- Keeps dust out of a linear stage by closing the long slot in its top while the carriage runs along it, partly beneath and partly above.
- Datum: slot's centreline x 0; one body end y 0, the other y 630.
- Slot 78 wide. The strip lies on shoulders in a recess 107 wide and 0.5 deep.
- Magnetic tapes, 10 wide, at x ±46.5 must hold it down.
- Clamps over y −22 to 0 and 630 to 652, each with M4 screws at x 0 and ±38, 11 mm beyond the body end.
- The carriage lifts it 13.5 mm at any place along 370 mm of travel, round 50 mm radii, over one pair of guide bars and under another, whose centres lie 111.5 mm either side of the carriage's middle.
- It must be pulled taut at assembly.
- 400 a year; chips and wiping felts rub on it.

Three demands meet in one material: it must spring back flat, resist rust and be held by magnets. Hard-rolled 301 does all three, as rolling makes it magnetic.

Thickness follows from the bend. At 0.15 mm and a 50 mm radius the stress is 190 000 × 0.075 / 50 = 285 MPa on every pass. At 0.3 mm it would be twice that, and the magnets would have a stiffer strip to pull down.

The strip is 106 mm wide, which leaves 0.5 mm on each side in the recess and covers both tapes. It is laser cut from hard strip; polishing rounds the edges and removes the heated skin. It is flat when free, and the curves exist only at the guides. The program draws it bent, 670 mm from end to end. Each of the two ramps takes up 1.84 mm more than its length in plan, so the strip is cut 673.7 mm long, with 655.7 mm from the centres of the holes to those of the slots.

Each end stops 2 mm short of its clamp's outer edge. One end has three 4.5 mm round holes. The other has slots with 4 mm between their end centres, so the strip can be stroked taut before clamping.

The part in build123d (millimetres):

```python
"""Sealing strip. As it lies: flat on the shoulders, which are z = 0, and lifted by the carriage, whose middle stands at y = 313."""

from math import radians, sqrt, tan
from build123d import *

CLEAR = {3: 3.4, 4: 4.5, 5: 5.5, 6: 6.6, 8: 9.0}
STROKE = 370
TABLE_L, END_GAP = 244, 8  # length of the carriage's upper part, and its gap to a clamp at each end of travel
BODY_L = STROKE + TABLE_L + 2 * END_GAP
CARRIAGE_Y = 313
PLATE_T = 22
CLAMP_XS = (-38, 0, 38)
STRIP_W = 106
STRIP_T, STRIP_RISE, STRIP_R, STRIP_ANGLE = 0.15, 13.5, 50, 17.5
STRIP_TUCK, STRIP_TAKE_UP = 2, 4  # its ends lie under the clamps; slots at the far end take up the slack
GUIDE_W = 14
GUIDE_R = 3
PRESSER_Y = 111.5
PRESSER_GAP = 0.6
LIFT_OFF = PRESSER_Y - GUIDE_W / 2 + GUIDE_R + sqrt(PRESSER_GAP * (2 * (STRIP_R - GUIDE_R) - PRESSER_GAP))
RAMP_FOOT = LIFT_OFF - (STRIP_R + STRIP_T) * tan(radians(STRIP_ANGLE / 2))
RAMP_TOP = RAMP_FOOT - STRIP_RISE / tan(radians(STRIP_ANGLE))

def face(lift, foot_r, top_r):
    shift = lift * tan(radians(STRIP_ANGLE / 2))
    ramp = [(RAMP_FOOT + shift, lift, foot_r), (RAMP_TOP + shift, STRIP_RISE + lift, top_r)]
    return [(STRIP_TUCK - PLATE_T, lift), *[(CARRIAGE_Y - y, z, r) for y, z, r in ramp], *[(CARRIAGE_Y + y, z, r) for y, z, r in reversed(ramp)], (BODY_L + PLATE_T - STRIP_TUCK, lift)]

with BuildPart() as strip:
    with BuildSketch(Plane.YZ):
        with BuildLine():
            faces = face(0, STRIP_R + STRIP_T, STRIP_R), face(STRIP_T, STRIP_R, STRIP_R + STRIP_T)
            for corners in faces:
                FilletPolyline([c[:2] for c in corners], radius=[c[2] for c in corners[1:-1]])
            for end in (0, -1):
                Line(faces[0][end], faces[1][end])
        make_face()
    extrude(amount=STRIP_W / 2, both=True)
    with BuildSketch():
        with Locations([(x, -PLATE_T / 2) for x in CLAMP_XS]):
            Circle(CLEAR[4] / 2)
        with Locations([(x, BODY_L + PLATE_T / 2) for x in CLAMP_XS]):
            SlotCenterToCenter(STRIP_TAKE_UP, CLEAR[4], rotation=90)
    extrude(amount=STRIP_T, mode=Mode.SUBTRACT)

result = strip.part
```
